A jaw screw in a lathe chuck must turn freely without moving along its axis, and this part takes its thrust: 10 kN in daily use, 40 kN at worst, in either direction. Taking the screw's axis as datum, the screw has a neck 16 mm across and 17 mm wide with R1 fillets, between threads of 25.4 mm; the part enters a 30 mm H6 hole square to the screw, from a back face 49 mm below the datum, and a jaw slides past 5 mm above it. A 16 mm screw head, seated in the body 7 mm under the back face and 21 mm from the hole's axis, must keep the part from working out. Grease has to reach the neck from the back, the part must come out that way with hand tools, and 2,400 a year are wanted.

Thrust on a turning shoulder calls for a hard face, and the overload calls for a tough core, so I choose 20MnCr5, case-hardened, ground and blackened. The form is a turned plug with a milled blade.

- **Blade:** 16.92 mm thick, for 0.08 mm of end play. At 40 kN its root sees 40,000 × 11 / 1,260 = 350 MPa, and R2 fillets ease the corner.
- **Saddle:** 18 mm across, which clears the neck's fillets and leaves a 1 mm gap for grease.
- **Top:** 4.5 mm above the datum, 0.5 mm under the jaw.
- **Plug:** 29.98 mm, so it slides in and the blade squares itself in the neck. Only the last 8 mm, at 30.03 mm, is tight.
- **Centre hole:** 5 mm for grease, tapped M6 at the back for a puller.
- **Edge notch:** its ledge lies 0.3 mm beyond the screw head, so the head seats on the body and can't jack the plug inwards.

The part in OpenSCAD (millimetres):

```openscad
// Thrust fork. z = 0 is the screw's axis; only BACK_Z and SCREW_Z are measured from the chuck's face, 30 mm above it.

$fn = 180;

eps = 0.01;

BACK_Z = -79;
LEAD_IN = 0.5;
SCREW_Z = -30;
NECK_D = 16;
NECK_W = 17;
NECK_FILLET = 1;
FORK_D = 29.98;
BAND_D = 30.03;  // tight band, pressed in flush with the back
BAND_L = 8;
FORK_W = NECK_W - 0.08;
FORK_TOP = 4.5;
FORK_SHOULDER = -15;
FORK_FILLET = 2;
FORK_END = BACK_Z - SCREW_Z;
SADDLE_D = NECK_D + 2 * NECK_FILLET;  // clears the fillets, and holds grease
OIL_D = 5;  // grease way to the saddle, tapped M6 for a puller
PULL_D = 6;
PULL_DEPTH = 12;
KEEPER_OFFSET = 21;
KEEPER_CBORE = 17;
KEEPER_CBORE_DEPTH = 7;
LEDGE_Z = FORK_END + KEEPER_CBORE_DEPTH + 0.3;  // the head seats on the body, and can't jack the fork in

// Radius and z along the fork, from the prongs: sliding length, ramp and tight band.
function fork_outline(r = FORK_D / 2, band = FORK_END + BAND_L) = [
    [r - LEAD_IN, FORK_TOP],
    [r, FORK_TOP - LEAD_IN],
    [r, band + LEAD_IN],
    [BAND_D / 2, band],
    [BAND_D / 2, FORK_END + LEAD_IN],
    [r - LEAD_IN, FORK_END]
];

// Space beside a cheek, with the shoulder's fillet and the chamfer at the tip
module cheek_profile() {
    translate([FORK_W / 2, FORK_SHOULDER])
        offset(r = FORK_FILLET) offset(delta = -FORK_FILLET)
            square([FORK_D, -2 * FORK_SHOULDER]);
    polygon([
        [FORK_W / 2 - LEAD_IN - eps, FORK_TOP + eps],
        [FORK_W / 2 + eps, FORK_TOP - LEAD_IN - eps],
        [FORK_W / 2 + eps, FORK_TOP + eps]
    ]);
}

// A plug whose cheeks straddle the screw's neck
module fork() {
    difference() {
        rotate_extrude()
            polygon(concat([[0, FORK_END], [0, FORK_TOP]], fork_outline()));

        // Cheeks
        for (side = [0, 1])
            mirror([side, 0, 0])
                rotate([90, 0, 0])
                    linear_extrude(2 * FORK_D, center = true)
                        cheek_profile();

        // Saddle and grease way
        rotate([90, 0, 90])
            linear_extrude(2 * FORK_W, center = true)
                hull() {
                    circle(d = SADDLE_D);
                    translate([0, 2 * FORK_TOP]) circle(d = SADDLE_D);
                }
        translate([0, 0, FORK_END - eps]) {
            cylinder(d = OIL_D, h = -FORK_END + eps);
            cylinder(d = PULL_D, h = PULL_DEPTH + eps);
        }

        // Notch for the head of the fork screw
        translate([KEEPER_OFFSET, 0, LEDGE_Z - BAND_L])
            cylinder(d = KEEPER_CBORE, h = BAND_L);
    }
}

fork();
```
